A UV-C tube lies in a reflector trough along a robot's side, and this piece closes the trough at the end where the tube is pushed in. From the robot's centre plane (y), the deck tray's underside (z) and the trough's end (x, outward): the tube's axis is at y 222, z 100, and its 19 mm cap rests in a silicone sleeve that needs a 25 mm hole; the reflector's edge runs through (233, 163), (184, 141), (168, 108), (180, 77), (214, 65) and (262, 65). The tray is 3 mm thick with M5 threads at x 19, y 122 and 150, an opening from y 166 and a rim up to z 41; a scanner rises through the opening to z 43, and the outer skin's inside is at y 263, sloping inwards above z 89 to y 231.6 at z 171. The tube weighs 95 g; 100 pieces a year.

UV-C makes most plastics brittle, so the end is metal: 2 mm 5052-H32 sheet, laser cut and folded once. It takes tack welds to the aluminium reflector and needs no coating. The load is slight.

- **Foot:** 28 mm long and 52 mm wide, from y 110 to 162, so it stops 4 mm short of the tray's opening. Two 5.8 mm holes take the screws.
- **Plate:** it rises from the foot and then reaches outwards above z 47, which passes 4 mm over the scanner and 8 mm from the tray's rim.
- **Outline:** the outer edge follows the skin's slope with 1 to 2 mm of air, so the trough's end is shut without touching the skin. The inner edge stands outside the reflector's line, which leaves a ledge for the tacks.
- **Hole:** 25 mm at y 222, z 100.

CAD program (build123d, mm):

```python
"""Trough grommet end. y and z are the brief's; x runs from the robot's middle, so the trough's end lies at x -370 and outward is -x."""

from build123d import *

THIN = 1
SKIN = 1.5
SHEET = 2
FRAME = 3
BEND_R = {THIN: 1, SKIN: 1.5, SHEET: 2, FRAME: 4}  # inside bend radius for each thickness
CLEAR = {3: 3.4, 4: 4.8, 5: 5.8, 6: 7, 8: 9}  # clearance holes, ISO 273; coarse from M4 to M6, for folded and welded work
TROUGH_X = 370
TROUGH_END_OUTLINE = [(110, 0), (162, 0), (162, 47), (254, 47), (262, 55), (262, 86), (232.5, 164), (182, 145), (110, 44)]
TROUGH_FOOT, TROUGH_SCREW_Y, TROUGH_LAMP_AT = 28, (122, 150), (222, 100)
GROMMET_HOLE = 25
UP = (0, 0, 1)
AHEAD = (1, 0, 0)
FRONT = Plane.XZ  # sketches in x and z; extrusions run to -y
SIGNS = (1, -1)


def at(x, y, z, way=UP, x_dir=None):
    """A place whose z axis looks along way: for a screw, the way that its head faces."""
    return Location(Plane((x, y, z), x_dir=x_dir, z_dir=way))


def holes(places, d, reach=8):
    """Holes that run this far to both sides of each place."""
    with Locations(*places):
        Cylinder(d / 2, 2 * reach, mode=Mode.SUBTRACT)


def inset(points, t):
    """The line that runs t to the left of a line."""
    points = [Vector(p) for p in points]
    left = [Vector(a.Y - b.Y, b.X - a.X).normalized() for a, b in zip(points, points[1:])]
    moved = [p + (a + b) * (t / (1 + a.dot(b))) for p, a, b in zip(points, left[:1] + left, left + left[-1:])]
    return [(p.X, p.Y) for p in moved]


def bent(points, t):
    """Section of a folded sheet: the points run along one face, and the metal lies to their left."""
    back = inset(points, t)
    with BuildSketch() as section:
        Polygon(*points, *back[::-1], align=None)
        for k in range(1, len(points) - 1):
            a, b, c = (Vector(p) for p in points[k - 1:k + 2])
            inner, outer = (back[k], points[k]) if (b - a).cross(c - b).Z > 0 else (points[k], back[k])
            for corner, radius in ((inner, BEND_R[t]), (outer, BEND_R[t] + t)):
                fillet(section.vertices().sort_by_distance((*corner, 0))[0], radius)
    return section.sketch


def fold(plane, points, t, half):
    """A folded sheet that runs half to each side of the plane of its section."""
    extrude(plane * bent(points, t), amount=half, both=True)


FOOT_SCREWS = [at(e * (TROUGH_X + TROUGH_FOOT - 9), y, FRAME + SHEET) for e in SIGNS for y in TROUGH_SCREW_Y]
e = -1
hole = GROMMET_HOLE

x, (y0, _), (y1, _) = e * TROUGH_X, *TROUGH_END_OUTLINE[:2]
upright = FRAME + BEND_R[SHEET] + SHEET + 4
with BuildPart() as end:
    fold(FRONT.offset(-(y0 + y1) / 2), [(x, upright + 2), (x, FRAME), (x + e * TROUGH_FOOT, FRAME)][::e], SHEET, (y1 - y0) / 2)
    with BuildSketch(Plane.YZ.offset(x)) as outline:
        Polygon((y0, upright), (y1, upright), *TROUGH_END_OUTLINE[2:], align=None)
    extrude(outline.sketch, amount=SHEET, dir=(e, 0, 0))
    holes([at(x, *TROUGH_LAMP_AT, AHEAD)], hole)
    holes(FOOT_SCREWS, CLEAR[5])

result = end.part
```
